- A 150 g blower in a household robot runs at 22,000 rpm. Its hum, at 367 Hz, must not reach the body.
- The blower has three ears, each 2 mm thick with a 6.2 mm hole. One of these pieces goes on either face of each ear.
- Datum: the hole's axis, at the ear's face.
- A plastic spigot of 4.2 mm passes through the hole.
- A seat 7 mm across faces the ear on each side, 2.0 mm away.
- The ear must touch neither spigot nor seat.
- Weight per ear is 0.5 N, with short knocks in any direction.
- Warm, dry air.
- Six in each robot, 600,000 a year.

Rubber has to separate the ear from its seats and from the spigot, so the pad is a small top hat. It is pressed in EPDM of 40 Shore A, which bears the warmth.

The brim is 2.3 mm thick and is squeezed to the 2.0 mm gap. That 13 % takes out all play but leaves the rubber soft. The brim is 8.4 mm across, so it covers the 7 mm seat even when it sits off centre.

The neck is 6.2 mm across with a 4.2 mm bore, and lines the hole with 1 mm of rubber. It stands 0.75 mm out of the brim. Two necks from opposite faces thus line 1.5 of the 2 mm and don't meet.

The hardness decides what becomes of the hum, which shakes the blower sideways. At 40 Shore A, with about 2.2 MPa in compression and 0.45 MPa in shear, an ear's two necks give π × 2.6 × 1.5 × (2.2 + 0.45) / 1 = 32 N/mm, and its brims about 9 more. Rubber is some 1.4 times as stiff when it vibrates, so three ears make about 170 N/mm. On these, 150 g rings at about 170 Hz. The hum lies at 2.1 times that, and a little over a quarter of its force still reaches the body. Rubber of 70 Shore A would be over four times as stiff and ring at about 360 Hz, which would make the hum louder, so the hardness belongs on the order.

Even at 40 Shore A the pad as drawn misses the need, as a quarter of the hum is too much. The neck must shrink to 5.6 mm, while the ear's hole stays at 6.2. It then stands 0.3 mm clear all round and bears only in a knock. The brims alone make 3 × 9 × 1.4 = 38 N/mm, on which the blower rings at about 80 Hz, and a twentieth of the force gets through. A jig has to centre the blower while its screws are driven, so that no neck touches its hole. Whether the last twentieth can be heard must be tried in a robot.

The same piece fits both faces, so one mould with many cavities makes them all.

The model, in FreeCAD:

```python
"""Blower pad."""

import FreeCAD as App
import Part
from FreeCAD import Vector

WALL = 2
SPIGOT_D, BLOWER_PAD, PAD_NECK_D = 4.2, (7, 2.3), 6.2  # each ear floats between two pads; the screws clamp on the spigots, and squeeze the pads to 2


def turned(*profile):
    """A profile in (r, z), revolved about an upright axis."""
    points = [Vector(r, 0, z) for r, z in profile]
    face = Part.Face(Part.makePolygon(points + points[:1]))
    return face.revolve(Vector(0, 0, 0), Vector(0, 0, 1), 360)


def make_blower_pad():
    """A top hat, drawn unsqueezed: z = 0 is the ear's face, and the brim overlaps ear and seat by 0.15 each. The neck points to -Z, into the ear's hole."""
    r, neck, bore, sunk = BLOWER_PAD[0] / 2 + 0.7, PAD_NECK_D / 2, SPIGOT_D / 2, (BLOWER_PAD[1] - WALL) / 2
    return turned((bore, -0.9), (neck, -0.9), (neck, -sunk), (r, -sunk), (r, WALL + sunk), (bore, WALL + sunk))


result = make_blower_pad()
Part.show(result)
```
